The front bumper of a 16 kg robotic mower has to feel a light touch and survive a collision.

Datum: x = 0 at the shoulders of its two guide sleeves, forward positive; y from the centreline; z above the lawn.

1. The sleeves, 8 mm across, sit at y = ±52, z = 89. Each is held by a 4.2 mm thread-forming screw from behind. A spring, 11 mm across, presses round each shoulder.
2. It moves back 10 mm, and its guides let it swing by two degrees when one corner is struck. After 3 mm it must meet two rubber buffers, 18 mm across, at y = ±28, z = 90, whose ends lie at x = 10.
3. The body above starts at z = 106, and the body behind its ends at x = -127.5. Inside its right end stands a round wall, of 116 mm radius about x = -185, y = -96. The plate that carries the guides is 134 mm wide, with its front at x = -18 and its lower edge at z = 79. The bumper must touch none of these in its travel.
4. It protects the front corners, out to 200 mm or more each side.
5. Collision: 640 N in the middle. Knocks on either corner must reach the guides.
6. Sun, wet grass; part of the mower's visible face.
7. 100,000 a year.

A touch may come at a corner, 200 mm from the centre, while the guides are only 104 mm apart. A bare curved strip would bend there before it moved the springs. I give it a 3.5 mm wall, a lip turned in along the top, and two horizontal webs behind its lower half that tie the wings to the middle.

It is one ASA moulding, coloured right through, so scratches show little and sunlight does little harm. The mould opens forward, so the guide posts, webs and buffer ribs all point backward and draw without slides.

The posts end at x = 0, with crossed ribs that seat the springs. Three short ribs face each buffer at x = 13, which leaves the 3 mm of free travel. The ends stop at x = -111, so 6.5 mm remains to the body when pushed straight in. A hard knock on a corner needs most of this: with the guide there fully in and the bumper swung by two degrees, the struck end goes 10 + (210 - 52) × tan 2° = 15.5 mm back, and about 3 mm inward. Ends at x = -117 would have only 10.5 mm, 5 mm too little; these have 16.5 mm, and keep 1 mm to the body. At the right a full lip would still run about 3 mm into the round wall, so there the top is cut off 6 mm in from the outer face, from the end to x = -97. That leaves about 1 mm to the round wall, at the bumper's lower edge. A narrower lip alone would not do, as the slope below it already reaches in 8 mm, and the inside of its wall 10 mm. The top edge runs 0.8 mm below the body. A groove 1.4 mm deep runs along the front.

The part in CadQuery (millimetres):

```python
"""Bumper. Here x counts from the drive axle: the brief's x = 0 lies at GUIDE_X."""

import math
import cadquery as cq
from cadquery import Vector

WALL = 3
RIB = 1.8
PILOT = 3.3
BOSS = 8.6
SKIRT_Z = 66
TAIL_Y = 229
BUMPER_PLAN = [(468, 0, 19), (466, 70, 19), (459, 122, 19), (444, 156, 19), (418, 182, 17), (376, 200, 14), (330, 210, 12)]
BUMPER_ENDS = [(320, -TAIL_Y), (336, -TAIL_Y), (336, TAIL_Y), (320, TAIL_Y)]  # what is cut off behind both ends
BUMPER_CUT = [(330, -204), (350, -199.6, 3), (350, -180), (330, -180)]  # 6 mm in from the outer face of the right end
BUMPER_SECTION, BUMPER_LIP_Z, BUMPER_BEVEL = [(4.5, SKIRT_Z - 2), (0, 83), (0, 98), (8, 104.4)], 105.2, (2, 9)
BUMPER_GROOVE, BUMPER_NOTCH, GROOVE_DEPTH = [(-188, 75, 1), (188, 75, 1), (182, 82, 2), (-182, 82, 2)], [(-52, 60), (52, 60), (42, 71, 2), (-42, 71, 2)], 1.4
GUIDES = [(-52, 89), (52, 89)]
GUIDE_X = 447
BUFFERS = [(-28, 90), (28, 90)]
BUFFER = (18, 6, 28)
BUFFER_GAP = 3
WEB_X = 432
WEB_Z = (70, 77.5)
NOSE_SEAT_X = 426


def lean(height, degrees):
    """What a drafted face gains over its height."""
    return abs(height) * math.tan(math.radians(degrees))


def outline(corners, z, grow, on):
    """The wire around corners (x, y) or (x, y, radius), counter-clockwise, grown by so much on every side."""
    points, stops = [Vector(c[0], c[1], z) for c in corners], []
    for k, point in enumerate(points):
        a, b = (point - points[k - 1]).normalized(), (points[(k + 1) % len(points)] - point).normalized()
        turn = math.atan2(a.cross(b).z, a.dot(b))
        out = Vector(a.y + b.y, -a.x - b.x, 0).normalized()
        point = point + out * (grow / math.cos(turn / 2))
        radius = max(corners[k][2] + math.copysign(1, turn) * grow, 0.3) if len(corners[k]) > 2 else 0
        back = radius * math.tan(abs(turn) / 2)
        middle = point - out * math.copysign(radius / math.cos(turn / 2) - radius, turn)
        stops.append([on.toWorldCoords(p) for p in (point - a * back, middle, point + b * back)] + [radius])
    edges = []
    for k, (start, middle, end, radius) in enumerate(stops):
        if radius:
            edges.append(cq.Edge.makeThreePointArc(start, middle, end))
        edges.append(cq.Edge.makeLine(end, stops[(k + 1) % len(stops)][0]))
    return cq.Wire.assembleEdges(edges)


def block(corners, root, tip, draft, on, grow=0):
    """A drafted prism: its outline, grown by grow, lies at root, and it narrows toward tip."""
    base = outline(corners, root, grow, on)
    if not draft:
        return cq.Solid.extrudeLinear(base, [], on.zDir * (tip - root))
    return cq.Solid.makeLoft([base, outline(corners, tip, grow - lean(tip - root, draft), on)], True)


def pin(at, d, root, tip, draft, on):
    """A round post or core of diameter d at its tip, wider toward its root."""
    start = on.toWorldCoords((at[0], at[1], root))
    return cq.Solid.makeCone(d / 2 + lean(tip - root, draft), d / 2, abs(tip - root), start, on.zDir * math.copysign(1, tip - root))


def cored(at, d, mouth, end, on):
    """A moulded hole with the least draft; its diameter is d just inside its mouth."""
    return pin(at, d - 2 * lean(abs(end - mouth) - 4, 0.55), mouth, end, 0.55, on)


def rib(a, b, root, tip, on):
    """A drafted rib from a to b, RIB thick at its tip."""
    a, b = Vector(*a), Vector(*b)
    along = (b - a).normalized()
    side = Vector(-along.y, along.x, 0) * (RIB / 2)
    corners = [(p.x, p.y) for p in (a - side, b - side, b + side, a + side)]
    return block(corners, root, tip, 0.6, on, lean(tip - root, 0.6))


def finer(rows):
    """Twice as many rows, which control the same smooth curves."""
    out = [rows[0]]
    for k in range(1, len(rows)):
        out.append([(a + b) * 0.5 for a, b in zip(rows[k - 1], rows[k])])
        out.append([(a + b * 6 + c) * 0.125 for a, b, c in zip(*rows[k - 1:k + 2])] if k < len(rows) - 1 else rows[k])
    return out


def rail(points):
    """The smooth curve that these points control: a cubic spline through its own knots."""
    last = len(points) - 1
    inner = list(range(2, last - 1))
    knots = [0] * 4 + inner + [last] * 4
    through = [points[0]]
    for k in range(4, last + 1):
        u0, u1, u, u3, u4 = knots[k - 2:k + 3]
        p, q, r = points[k - 3:k]
        a = p + (q - p) * ((u - u0) / (u3 - u0))
        b = q + (r - q) * ((u - u1) / (u4 - u1))
        through.append(a + (b - a) * ((u - u1) / (u3 - u1)))
    through.append(points[-1])
    tangents = [(points[1] - points[0]) * 1.5, (points[-1] - points[-2]) * 1.5]
    return cq.Edge.makeSpline(through, tangents=tangents, parameters=[0, *inner, last], scale=False)


def blended(points, blends):
    """A row of points with each corner blended: the start, middle and end of the blend stand in its place."""
    out = [points[0]]
    for before, corner, after, blend in zip(points, points[1:], points[2:], blends):
        reach = 1 / math.hypot(1 / blend, 1.8 / (before - corner).Length, 1.8 / (after - corner).Length)
        a, b = (corner + (p - corner).normalized() * reach for p in (before, after))
        out += [a, (a + b) * 0.25 + corner * 0.5, b]
    return out + [points[-1]]


def blend_face(rails):
    """The round face lofted through three rails."""
    loft = cq.Solid.makeLoft([cq.Wire.assembleEdges([edge]) for edge in rails])
    return max(loft.Faces(), key=lambda face: len(face.Edges()))


def skin(rows, wall, blends, ends):
    """A sculpted wall. The rows control its rails; flat bands and round blends are lofted between these. ends: the normals of its two end planes."""
    rows, sections = finer(rows), []
    for k, outer in enumerate(rows):
        before, after, inner = rows[max(k - 1, 0)], rows[min(k + 1, len(rows) - 1)], []
        for j, point in enumerate(outer):
            a, b = ((after[j] - before[j]).cross(outer[i + 1] - outer[i]).normalized() for i in (max(j - 1, 0), min(j, len(outer) - 2)))
            inward = (a + b) * (wall / (1 + a.dot(b)))
            if k in (0, len(rows) - 1):
                normal = Vector(*ends[k > 0])
                inward = inward - normal * inward.dot(normal)
            inner.append(point + inward)
        sections.append(blended(outer, blends) + blended(inner, blends)[::-1])
    rails = [rail(points) for points in zip(*sections)]
    faces, half = [], len(rails) // 2
    for first in (0, half):
        faces += [cq.Face.makeRuledSurface(*rails[k:k + 2]) for k in range(first, first + half - 1, 3)]
        faces += [blend_face(rails[k:k + 3]) for k in range(first + 1, first + half - 2, 3)]
        faces.append(cq.Face.makeRuledSurface(rails[first - 1], rails[first]))
    caps = []
    for end in (sections[0], sections[-1]):
        rim = [edge for face in faces for edge in face.Edges() if all(min((v.Center() - p).Length for p in end) < 1e-3 for v in edge.Vertices())]
        caps.append(cq.Face.makeFromWires(cq.Wire.assembleEdges(rim)))
    return cq.Solid.makeSolid(cq.Shell.makeShell(faces + caps)).fix()


def up_to(wall, at, d, tip, on, depth=1.2):
    """A post from tip up into a wall, and the height at which it meets that wall."""
    start = on.toWorldCoords((at[0], at[1], tip))
    within = cq.Edge.makeLine(start, start + on.zDir * 100).intersect(wall)
    height = min(on.toLocalCoords(v.Center()).z for v in within.Vertices())
    return pin(at, d, height + depth, tip, 0.6, on), height


FRONT = cq.Plane.named("YZ")
BUFFER_X = NOSE_SEAT_X + WALL

stations = [(x, -y, lip) for x, y, lip in BUMPER_PLAN[:0:-1]] + BUMPER_PLAN
plan = [Vector(x, y, 0) for x, y, _ in stations]
along = [(plan[min(k + 1, len(plan) - 1)] - plan[max(k - 1, 0)]).normalized() for k in range(len(plan))]
inward = [Vector(-way.y, way.x, 0) for way in along]
inward[0], inward[-1] = Vector(0, 1, 0), Vector(0, -1, 0)
rows = [[point + way * back + Vector(0, 0, z) for back, z in (*BUMPER_SECTION, (lip, BUMPER_LIP_Z))] for point, way, (*_, lip) in zip(plan, inward, stations)][::-1]

# the lower edge, with its draft
below = cq.Workplane(cq.Plane((BUMPER_PLAN[-2][0], 0, SKIRT_Z), normal=(lean(1, 0.6), 0, 1))).rect(600, 600).extrude(-40)
bumper = cq.Workplane(obj=skin(rows, WALL + 0.5, (1.5, 2, 2), ((1, 0, 0), (1, 0, 0)))).cut(below)

for side in (-1, 1):
    body = bumper.solids().val()
    end = bumper.faces("<X").faces("<Y" if side < 0 else ">Y").val()
    outer = [
        edge for edge in end.Edges()
        if edge.Center().z > SKIRT_Z + 2 and not body.isInside(edge.positionAt(0.5) + Vector(0.01, side / 2, 0))
    ]
    # the first length is laid on the first face of the edge; the short one belongs on the end
    first = next(face for face in body.Faces() if any(edge.isSame(outer[0]) for edge in face.Edges()))
    bevel = BUMPER_BEVEL if first.isSame(end) else BUMPER_BEVEL[::-1]
    bumper = bumper.newObject(outer).chamfer(*bevel)
wall = bumper.val()

for plan_of in (BUMPER_GROOVE, BUMPER_NOTCH):  # the groove along its lower half, and the notch under this
    recess = block(plan_of, BUMPER_PLAN[0][0] + 2, BUMPER_PLAN[-2][0], 0.6, FRONT)
    bumper = bumper.cut(recess.cut(wall.translate(Vector(-GROOVE_DEPTH, 0, 0))))

(foot_back, foot_z), (_, belt_z) = BUMPER_SECTION[:2]
for z in WEB_Z:  # two webs carry a knock on a wing to the guides
    back = foot_back * (belt_z - z) / (belt_z - foot_z) + WALL / 2
    edge = rail([row[0] for row in finer([[point + way * back + Vector(0, 0, z - WALL)] for point, way in zip(plan, inward)])])
    loop = cq.Wire.assembleEdges([edge, cq.Edge.makeLine(edge.endPoint(), edge.startPoint())])
    inside = cq.Solid.extrudeLinear(loop, [], Vector(0, 0, 2 * WALL))
    bumper = bumper.union(rib((-TAIL_Y, z), (TAIL_Y, z), BUMPER_PLAN[0][0], WEB_X, FRONT).intersect(inside))

for y, z in GUIDES:  # a post for each guide, with ribs that seat its spring
    post, reach = up_to(wall, (y, z), BOSS, GUIDE_X, FRONT)
    bumper = (
        bumper.union(post)
        .union(rib((y - 7.5, z), (y + 7.5, z), reach + 1.2, GUIDE_X, FRONT))
        .union(rib((y, z - 6.5), (y, z + 7.5), reach + 1.2, GUIDE_X, FRONT))
        .cut(cored((y, z), PILOT, GUIDE_X, reach - 0.5, FRONT))
    )

for y, z in BUFFERS:  # ribs that meet each buffer
    for dy in (-6, 0, 6):
        bumper = bumper.union(rib((y + dy, z - 7), (y + dy, z + 7), BUMPER_PLAN[0][0] - WALL, BUFFER_X + BUFFER[2] + BUFFER_GAP, FRONT))

TOP = cq.Plane.named("XY")
bumper = bumper.cut(block(BUMPER_ENDS, SKIRT_Z - 6, BUMPER_LIP_Z + 2, 0, TOP))  # keeps a struck end off the body behind it
bumper = bumper.cut(block(BUMPER_CUT, 90, BUMPER_LIP_Z + 1, 0, TOP))  # keeps the top off the round wall when the right corner is struck

result = bumper
```
